A camera head turns without end on a fixed upright shaft. This part joins the head's housing to the shaft's bearings and keeps drips and dust out. Heights are from the top of the fixed base.

- Housing: flat underside at 19.7 mm, 6.35 mm thick, with a 36 mm bore on the axis and four M4 threads on a 56 mm circle.
- Shaft: 22 mm up to 10.0 mm, then 20 mm.
- Bearings: two 6804 (20 x 32 x 7), at 10.0 to 17.0 and 24.0 to 31.0 mm, with one loose ring between their outer rings and one between their inner rings. They go in from below.
- A fixed gear stands on the upper inner ring: 23.5 mm across for 2 mm, then 30 mm.
- Two M4 button screws under the housing, at (−22.3, −27.6) and (26.5, −21.6) mm from the axis, must stay within reach of a key from below until the base, which covers them, is fitted.
- Load: 100 N sideways at 80 mm, and 4.5 kg of head.
- 120 a year.

The sideways push decides the bearing seats: 100 N about 59 mm above the pair's middle makes 6 N m, or up to 475 N on one bearing at 14 mm spacing. Both seats are therefore bored in one chucking, in aluminium 6061 that is turned all over.

A flange of 84 mm lies under the housing, and a 36 mm spigot centres it in the bore. The upper bearing stops against a lip 1.5 mm thick with a 28 mm hole. That passes the gear's foot, and leaves 0.5 mm below its wider part. A groove of 33.7 mm under the lower bearing takes a circlip, so the stack goes in from below.

Below it a 35 mm bore holds a shaft seal that runs on the 22 mm land. The lower face clears the base by 1 mm.

Two 9.5 mm holes lead the key to the hidden screws. They reach 40.2 mm from the axis, which sets the flange's size.

CAD program (build123d, mm):

```python
"""Neck. It carries the pan bearings and their seal; z = 0 is its lower face, 1 mm above the fixed base. The constants in _Z count from the ground, where the base's top is at 827."""

import math
from build123d import *

CLEAR = {2: 2.4, 3: 3.4, 4: 4.5, 5: 5.5, 6: 6.6, 8: 9}  # clearance holes
LEAD, SEAT_FIT = 0.5, 0.01  # lead-in chamfer; a bearing's seat is so much tight
TILT_Z = 907
HOUSING_H = 120.65
HOUSING_WALL = 6.35
HOUSING_Z = TILT_Z - HOUSING_H / 2
FLOOR_Z = HOUSING_Z + HOUSING_WALL
HEAD_BEARING = (20, 32, 7)
SPIGOT_D = 36
PAN_SEAL = (22, 35, 5)
SEAL_ROOM = 0.3
SPACER_H = 7
NECK_Z, NECK_D, NECK_PCD, NECK_SUNK, NECK_LIP, NECK_CLIP, NECK_ACCESS = 828, 84, 56, 4.2, (28, 1.5), (33.7, 1.3), 9.5
WHEEL_RISE = 5  # the fixed gear's foot stands so far above the housing's floor
PAN_WHEEL_Z = FLOOR_Z + WHEEL_RISE
PAN_BEARING_Z = PAN_WHEEL_Z - 2 * HEAD_BEARING[2] - SPACER_H
WORM_MODULE, WORM_TEETH, WORM_PD = 1, 42, 13  # the pan worm drives the head round the fixed gear; its distance from the axis places the two hidden screws
WORM_HELIX = math.degrees(math.asin(WORM_MODULE / WORM_PD))
WORM_LEAD = math.pi * WORM_MODULE / math.cos(math.radians(WORM_HELIX))
WORM_CENTRES = (WORM_PD + WORM_TEETH * WORM_LEAD / math.pi) / 2
BRACKET_SCREWS = [(-22.25, 0), (26.5, 6), (33, -9)]


def outline(points):
    """A sketch through corners (u, v) or (u, v, radius)."""
    turn = sum(a[0] * b[1] - a[1] * b[0] for a, b in zip(points, points[1:] + points[:1]))
    with BuildSketch() as sketch:
        Polygon(*[p[:2] for p in points][::1 if turn > 0 else -1], align=None)
        for u, v, *radius in points:
            if radius:
                fillet(sketch.vertices().sort_by_distance((u, v, 0))[0], radius[0])
    return sketch.sketch


def turned(points):
    """The half section of a turned piece on the XZ plane, through corners (diameter, z) or (diameter, z, chamfer)."""
    corners, line = [Vector(p[0] / 2, p[1]) for p in points], []
    for k, (corner, point) in enumerate(zip(corners, points)):
        sides = (corners[k - 1], corners[(k + 1) % len(corners)])
        line += [corner + (side - corner).normalized() * point[2] for side in sides] if len(point) > 2 else [corner]
    return Plane.XZ * outline([(p.X, p.Y) for p in line])


def circle_of(diameter, count=4, start=45):
    return [(diameter / 2 * math.cos(a), diameter / 2 * math.sin(a)) for a in (math.radians(start + k * 360 / count) for k in range(count))]


def facing(point, way, along=None):
    """A place whose z points that way."""
    return Plane(point, along or ((0, 1, 0) if abs(way[0]) > 0.5 else (1, 0, 0)), way).location


def beneath(points, z):
    return [facing((x, y, z), DOWN) for x, y in points]


DOWN = (0, 0, -1)
PAN_BRACKET_POINTS = [(x, y - WORM_CENTRES) for x, y in BRACKET_SCREWS]

flange, clip, shoulder = (z - NECK_Z for z in (HOUSING_Z, PAN_BEARING_Z, PAN_WHEEL_Z))
bore, top, seal = HEAD_BEARING[1] - SEAT_FIT, shoulder + NECK_LIP[1], PAN_SEAL[2] + SEAL_ROOM
with BuildPart() as neck:
    revolve(turned([(PAN_SEAL[1], 0, LEAD), (NECK_D, 0, 1), (NECK_D, flange, LEAD), (SPIGOT_D - 0.04, flange), (SPIGOT_D - 0.04, top, LEAD), (NECK_LIP[0], top), (NECK_LIP[0], shoulder),
                    (bore, shoulder), (bore, clip), (NECK_CLIP[0], clip), (NECK_CLIP[0], clip - NECK_CLIP[1]), (bore, clip - NECK_CLIP[1]), (bore, seal, LEAD), (PAN_SEAL[1], seal)]), Axis.Z)
    with Locations(*beneath(circle_of(NECK_PCD, start=0), 0)):
        CounterBoreHole(CLEAR[4] / 2, 4, NECK_SUNK, flange)
    with Locations(*beneath(PAN_BRACKET_POINTS[:2], 0)):
        Hole(NECK_ACCESS / 2, flange)  # for the key that sets the pan worm

result = neck.part
```
